- Covers the flat front part of a control cabinet that stands right behind a robot's pedestal. Lengths are from the pedestal's axis; the outer face is 1,015 above the floor.
- Sides: two walls 390 mm apart over their outer faces, ending at 991 high, from 140 to 510. Behind that they rise to the console.
- Rear: a sloping console begins at 510. The seam must keep drips out.
- Front: a removable shroud roof ends at 140. It has a slot 264 wide, open toward this part, round the pedestal's 260 mm square head, whose rear edge is at 130. The robot's plate lies over it at 1,018 and reaches to 135.
- The pedestal moves slightly under load and must not be touched.
- Two signal lamps with M22 shanks, at 388 and 138 either side.
- 200 a year.

Drips and the moving pedestal pull against each other at the front edge: the slot behind the pedestal must be closed, yet nothing may touch it. A tongue 262 mm wide reaches forward from 140 to 132. It stops 2 mm short of the pedestal's head and lies 3 mm under the robot's plate, which overlaps it by 3 mm.

The rest is a shallow U in 1.5 mm DC01. Two legs of 24 mm turn down with an outer radius of 12 and meet the walls at 991, so the seams lie on the sides and not on top. At the rear it ends at 509, a 1 mm gap that the weld to the console fills from end to end. The same gap runs down behind both legs, and is welded to the walls there. At the two corners, where the bends drop away from the flat console, it opens to about 3 mm: these must be filled with welding rod, or drips get in.

Laser cutting makes tongue, outline and the two Ø22.4 lamp holes in one go, and two bends finish it. It is welded in and powder coated with the cabinet.

CAD program (build123d, mm):

```python
"""Cabinet roof."""

from build123d import *

TOP = 1015  # cabinet roof above the floor


def drill(points, d, z, depth, at=Plane.XY):
    """Holes from height z, down for a positive depth and up for a negative one."""
    with Locations(*[at.location * Pos(x, y, z - depth / 2) for x, y in points]):
        Cylinder(d / 2, abs(depth), mode=Mode.SUBTRACT)


def folded(points, t, r, on=Plane.XY):
    """The section of a bent sheet: points follow one face, and the metal lies to their left."""
    ps = [Vector(*p) for p in points]
    normals = [Vector(a.Y - b.Y, b.X - a.X).normalized() for a, b in zip(ps, ps[1:])]
    pairs = list(zip([normals[0], *normals], [*normals, normals[-1]]))
    others = [p + (m + n) * (t / (1 + m.dot(n))) for p, (m, n) in zip(ps, pairs)]
    face = Face(Wire.make_polygon(ps + others[::-1]))
    for p, q, (m, n) in list(zip(ps, others, pairs))[1:-1]:
        for corner, radius in zip((p, q), (r + t, r) if m.cross(n).Z > 0 else (r, r + t)):
            face = face.fillet_2d(radius, [min(face.vertices(), key=lambda v: (Vector(v) - corner).length)])
    return on * face


def block(x0, x1, y0, y1, z0, z1, mode=Mode.ADD):
    with Locations(((x0 + x1) / 2, (y0 + y1) / 2, (z0 + z1) / 2)):
        Box(abs(x1 - x0), abs(y1 - y0), abs(z1 - z0), mode=mode)


HALF = 195
HEAD_W = 260
SPLIT = 140
BREAK = 510
T = 1.5
ROOF_R = 12
ROOF_LEG = 24
LAMPS = ((388, -138), (388, 138))


def roof(x0, x1):
    extrude(folded([(HALF, TOP - ROOF_LEG), (HALF, TOP), (-HALF, TOP), (-HALF, TOP - ROOF_LEG)], T, ROOF_R - T, Plane.YZ.offset(x0)), x1 - x0, dir=(1, 0, 0))


with BuildPart() as top:
    roof(SPLIT, BREAK - 1)
    block(HEAD_W / 2 + 2, SPLIT, -HEAD_W / 2 - 1, HEAD_W / 2 + 1, TOP - T, TOP)  # closes the shroud's opening behind the arm
    drill(LAMPS, 22.4, TOP, T)

result = top.part
```
